- Closes the rear end of a small servo motor over its position sensor and carries the sensor's outlet.
- Datum: the cap's mouth, z = 0, on the shaft axis; z runs rearward.
- It fits over a neck 34.96 mm across that ends at z = 7.1. An O-ring of 1 mm section lies in the neck at z = 0.2 to 1.7, on a 33.45 mm groove floor.
- Two M2 x 8 socket screws (head 3.8 mm across, 2 mm high) enter the neck's end at radius 14.75, at 90 and 270°, and need 3.7 mm of grip there.
- Sensor parts stand up to 4.2 mm above the neck's end, out to radius 16.75, but leave a circle 7 mm across free round each of these screws.
- Outlet: a round socket with a 4.03 mm shank, pressed in from inside, pointing to -x at z = 4.3. Its flange, 6.8 mm wide and 1.2 mm thick, bears inside the cap and lies in a notch through the neck's wall, 7 mm wide and open to the rear from z = 2.1.
- The motor's body is 40 mm square; the cap must not stand outside it.
- Protection IP40; the body runs at about 120 °C.
- 5,000 a year.

A thin cup with two inner bosses, needed 5,000 times a year, suits die casting in A380. Only the mouth, sealing bore, boss faces and holes are machined; paint protects the outside.

The bore is 35.0 mm. Over the 33.45 mm groove floor that leaves 0.775 mm for the 1 mm ring, a squeeze of 22 %. A lead-in from 35.5 mm over the first 0.5 mm brings the ring in without cutting it.

The bosses stop at z = 7.1 and land on the neck's end, so the screws clamp metal on metal. Their heads sink into pockets 2.2 mm deep. The floor lies at z = 11.6, 0.3 mm above the tallest sensor part.

The outside is 38.5 mm across at the mouth and leans in by 1° to leave the die. A 4.0 mm side hole grips the socket's shank.

CAD program (FreeCAD, mm):

```python
"""Resolver cap."""

import FreeCAD as App
import Part
from FreeCAD import Vector
from math import cos, radians, sin, tan

FRAME = 40
CAP_X = 74.9
END_X = 88.5
INNER_DRAFT = 1.5
STOCK, CAST_R = 0.5, 0.6  # on the machined faces of die castings, and in their inside corners
M2_HOLE = 2.2
NECK_D, NECK_END_X = 35, 82
NECK_SCREW_R = 14.75
CAP_D = 38.5
STUB_X = 79.2
CAP_DRAFT = 1
CAP_WALL, CAP_ROOM_D, CAP_EDGE_R = 2, 34.6, 0.5
CAP_SCREW_ANGLES = (90, 270)
CAP_BOSS_D = 6.4
CAP_POCKET_D = 4.2
CAP_POCKET_DEPTH = 2.2
SENSOR_SOCKET_D = 4


def polar(radius, angle):
    return radius * cos(radians(angle)), radius * sin(radians(angle))


def ring_of(radius, angles):
    return [polar(radius, angle) for angle in angles]


def slope(angle):
    return tan(radians(angle))


def half_section(points):
    """A closed (radius, z) outline, to be revolved about Z."""
    corners = [Vector(r, 0, z) for r, z in points]
    return Part.Face(Part.makePolygon(corners + corners[:1]))


CAP_L, CAP_SEAT_L = END_X - CAP_X, NECK_END_X - CAP_X
CAP_SCREW_AT = ring_of(NECK_SCREW_R, CAP_SCREW_ANGLES)


def cap_casting():
    """Resolver cap as die-cast, with stock on its mouth and bosses."""
    floor = CAP_L - CAP_WALL
    height = CAP_L + STOCK
    casting = Part.makeCone(CAP_D / 2, CAP_D / 2 - height * slope(CAP_DRAFT), height, Vector(0, 0, -STOCK))
    casting = casting.makeFillet(CAP_EDGE_R, [e for e in casting.Edges if e.BoundBox.ZMin > CAP_L - 0.01])

    depth = floor + STOCK
    room = Part.makeCone(CAP_ROOM_D / 2, CAP_ROOM_D / 2 - depth * slope(INNER_DRAFT), depth, Vector(0, 0, -STOCK))
    room = room.makeFillet(CAST_R, [e for e in room.Edges if e.BoundBox.ZMin > floor - 0.01])
    # the seam of the room lies behind a boss, those of the bosses in the wall
    room = room.rotated(Vector(0, 0, 0), Vector(0, 0, 1), CAP_SCREW_ANGLES[0])
    casting = casting.cut(room)

    boss_end = CAP_SEAT_L - STOCK
    boss_l = floor - boss_end
    boss = Part.makeCone(CAP_BOSS_D / 2 - boss_l * slope(2 * INNER_DRAFT), CAP_BOSS_D / 2, boss_l,
                         Vector(NECK_SCREW_R, 0, boss_end))
    bosses = [boss.rotated(Vector(0, 0, 0), Vector(0, 0, 1), angle) for angle in CAP_SCREW_ANGLES]
    return casting.multiFuse(bosses).removeSplitter()


bore = NECK_D / 2
machined = half_section([
    (0, -1), (FRAME, -1), (FRAME, 0), (bore + 0.25, 0), (bore, 0.5), (bore, CAP_SEAT_L), (0, CAP_SEAT_L)])
cap = cap_casting().cut(machined.revolve(Vector(0, 0, 0), Vector(0, 0, 1), 360))

for x, y in CAP_SCREW_AT:
    cap = cap.cut(Part.makeCylinder(M2_HOLE / 2, CAP_L, Vector(x, y, 0)))
    cap = cap.cut(Part.makeCylinder(CAP_POCKET_D / 2, CAP_POCKET_DEPTH, Vector(x, y, CAP_L - CAP_POCKET_DEPTH)))

cap = cap.cut(Part.makeCylinder(
    SENSOR_SOCKET_D / 2, 2 * CAP_WALL, Vector(-CAP_D / 2, 0, STUB_X - CAP_X), Vector(1, 0, 0)))

result = cap.removeSplitter()
Part.show(result)
```
